Needed: a guide for the long, thin bit of an automatic screwdriver, 200 a year.

- The bit is 4.0 mm round and 80 long. A chuck holds its top, 6 mm below the driver's shoulder; its tip is at 86.
- Near the tip the bit's 3 mm neck runs inside a 3.6 mm suction nozzle and must not rub there.
- The guide sits in an aluminium housing with a 6.00 mm reamed hole from 17 to 26.8 below the shoulder. Above the hole is a flat floor, 15 across.
- The turning chuck ends at 15, and an O-ring lies directly below the hole.
- The bit turns at up to 1,000 rpm and is pulled out downward for changing.
- There is no lubrication, and the bit is hardened steel.

The nozzle leaves 0.3 mm round the neck, and that sets the bore. With 4.1 mm the bit can shift 0.05 to the side at the lower end of the straight bore, 20.5 mm under its held top. At the tip, 80 mm down, this grows to 0.05 x 80 / 20.5 = 0.20 mm, so the neck stays free.

Hardened steel at 0.2 m/s calls for a bronze that wears before the bit does, so the guide is phosphor bronze, turned and drilled from bar. This bronze is normally oiled; dry, it will do only because the side load is light and each run is short, and it will wear. The bore may wear oval, which a round pin would not show, so the play is measured at the bit's tip with the nozzle off. From side to side it is up to 0.4 mm when new, and at 0.6 the neck rubs, so the guide is replaced at 0.5. The outside is 6.03 for a press fit in the 6.00 hole, over the full 9.8 mm, since length low down is what steadies the tip.

A flange 9 mm across and 1 thick stops it on the floor, so it can't be pressed through onto the O-ring, and leaves 1 mm to the chuck. A small chamfer at the top of the bore breaks the edge. The lower end, where a new bit goes in, has a 0.3 mm chamfer too. The 4.5 mm hole under the O-ring, in the sleeve screwed to the housing, lets the bit's end arrive up to 0.25 off centre. A sharp bore has only 0.05 to spare on each side, so the bit could catch on its rim by 0.2; the chamfer opens the mouth to 4.7 mm, which takes in a bit up to 0.35 off centre.

The part in CadQuery (millimetres):

```python
"""Bit bush."""

import cadquery as cq

PRESS = 0.02
THREAD_L = 6
THREAD_CORE = 2.6
ADAPTER_FLOOR = -17
BIT_BUSH, BIT_BUSH_FLANGE = (4.1, 6), (9, 1)
ADAPTER_END = -20
SEAL_POCKET = (6.5, 1.8)
WEB_Z = ADAPTER_END - THREAD_L - THREAD_CORE


(bore, d), (flange, t), end = BIT_BUSH, BIT_BUSH_FLANGE, WEB_Z + SEAL_POCKET[1]
bush = (
    cq.Workplane("XY", origin=(0, 0, end))
    .circle((d + 1.5 * PRESS) / 2)
    .extrude(ADAPTER_FLOOR - end)
    .faces(">Z")
    .workplane()
    .circle(flange / 2)
    .extrude(t)
    .faces(">Z")
    .workplane()
    .hole(bore)
)
# the bore's lower chamfer leads a new bit in
bush = bush.faces("<Z").edges().chamfer(0.3)
bush = bush.faces(">Z").edges(cq.selectors.RadiusNthSelector(0)).chamfer(0.3)
bush = bush.faces(">Z").edges(cq.selectors.RadiusNthSelector(-1)).chamfer(0.2)

result = bush
```
